Under each motor of a spraying drone is a round chamber with a speed controller inside. This part closes the chamber from below and carries the controller's heat into the propeller's wash.

Heights are from the chamber's ledge, downward.

- The recess is 85 mm across and 3 mm deep. Inside its ledge the chamber is 83 mm across.
- Four M3 threaded bosses end level with the ledge, 33.5 mm from the centre, at 45° to the arm.
- The controller, 70 x 36 mm with its long side along the arm, presses a 68 x 34 mm thermal pad onto this part at ledge height.
- A nozzle stalk with an M6 thread, 8 mm long, screws in from below, at the centre.
- Water that gets in must run out. The outside is sprayed and hosed.
- Quantity: 1,200 a year.

Heat decides the material: 6061-T6 conducts well, weighs little and can be anodised against the spray. The part is round, so it is turned from bar, and its grooves and holes are milled from below.

The inner face is flat and level with the ledge, so the pad touches it everywhere but over the M6 hole. The rim is 84.85 mm across, an easy fit in the recess. Below it a 77 mm disc brings the total thickness to 9 mm.

Two ring grooves and four arcs, all 8 mm wide and 7 mm deep, leave a 2 mm floor. Their walls add about 5,200 mm² to a flat face of 4,660 mm², so they roughly double the cooled surface. The solid middle keeps the full 9 mm for the M6 thread. The hole goes right through: the stalk's 8 mm end 1 mm short of the pad, but a thread longer than 9 mm would press on the pad and the controller. The four screw heads are sunk 4 mm between the arcs. Two 3.4 mm drains open into arc grooves, 32 mm to each side of the arm's line and clear of the pad.

The part in CadQuery (millimetres):

```python
"""Seat cover. Closes the seat, and cools the speed controller that is pressed onto it.

z runs up from the arm's axis, so the ledge is at z = -12. The arm lies along x.
"""

import math
import cadquery as cq

CLEAR = {3: 3.4, 4: 4.5, 5: 5.5}  # clearance holes, ISO 273
HEAD_BORE = 6.2  # room for an M3 cap screw's head
LEAD_IN = 0.5
POD_BOTTOM = -15
POD_LEDGE_Z = -12
POD_RECESS_D = 85
COVER_SCREW_R = 33.5
COVER_D, COVER_STEP_D, COVER_BOTTOM, COVER_CHAMFER = POD_RECESS_D - 0.15, 77, -21, 0.6
COVER_BASE_T, COVER_GROOVE_W, COVER_GROOVE_R, COVER_ARC_R, COVER_ARC = 2, 8, (11, 21), 32, 54  # cooling grooves
COVER_SEAT_Z, COVER_DRAINS = -17, [(0, COVER_ARC_R), (0, -COVER_ARC_R)]
STUB_THREAD = 6


def polar(r, degrees, across=0):
    """The point r out along that bearing, and so far to its left."""
    c, s = math.cos(math.radians(degrees)), math.sin(math.radians(degrees))
    return (r * c - across * s, r * s + across * c)


COVER_SCREWS = [polar(COVER_SCREW_R, 45 + 90 * k) for k in range(4)]

r, c = COVER_STEP_D / 2, COVER_CHAMFER
cover = (
    cq.Workplane("XZ")
    .polyline([(0, COVER_BOTTOM), (r - c, COVER_BOTTOM), (r, COVER_BOTTOM + c), (r, POD_BOTTOM), (COVER_D / 2, POD_BOTTOM),
               (COVER_D / 2, POD_LEDGE_Z - LEAD_IN), (COVER_D / 2 - LEAD_IN, POD_LEDGE_Z), (0, POD_LEDGE_Z)])
    .close()
    .revolve(360, (0, 0, 0), (0, 1, 0))
)

bottom = cq.Workplane("XY", origin=(0, 0, COVER_BOTTOM))
groove_depth = POD_LEDGE_Z - COVER_BASE_T - COVER_BOTTOM
half_w = COVER_GROOVE_W / 2
for ring in COVER_GROOVE_R:
    cover = cover.cut(bottom.circle(ring + half_w).circle(ring - half_w).extrude(groove_depth))

inner, outer = COVER_ARC_R - half_w, COVER_ARC_R + half_w
for bearing in (0, 90, 180, 270):
    start, end = bearing - COVER_ARC / 2, bearing + COVER_ARC / 2
    cover = cover.cut(
        bottom.moveTo(*polar(outer, start))
        .threePointArc(polar(outer, bearing), polar(outer, end))
        .threePointArc(polar(COVER_ARC_R, end, half_w), polar(inner, end))
        .threePointArc(polar(inner, bearing), polar(inner, start))
        .threePointArc(polar(COVER_ARC_R, start, -half_w), polar(outer, start))
        .close()
        .extrude(groove_depth)
    )

cover = (
    cover
    .cut(bottom.pushPoints(COVER_SCREWS).circle(HEAD_BORE / 2).extrude(COVER_SEAT_Z - COVER_BOTTOM))
    .cut(bottom.pushPoints(COVER_SCREWS + COVER_DRAINS).circle(CLEAR[3] / 2).extrude(10))
    .cut(bottom.circle(STUB_THREAD / 2).extrude(10))  # M6, for a nozzle stalk
)

result = cover
```
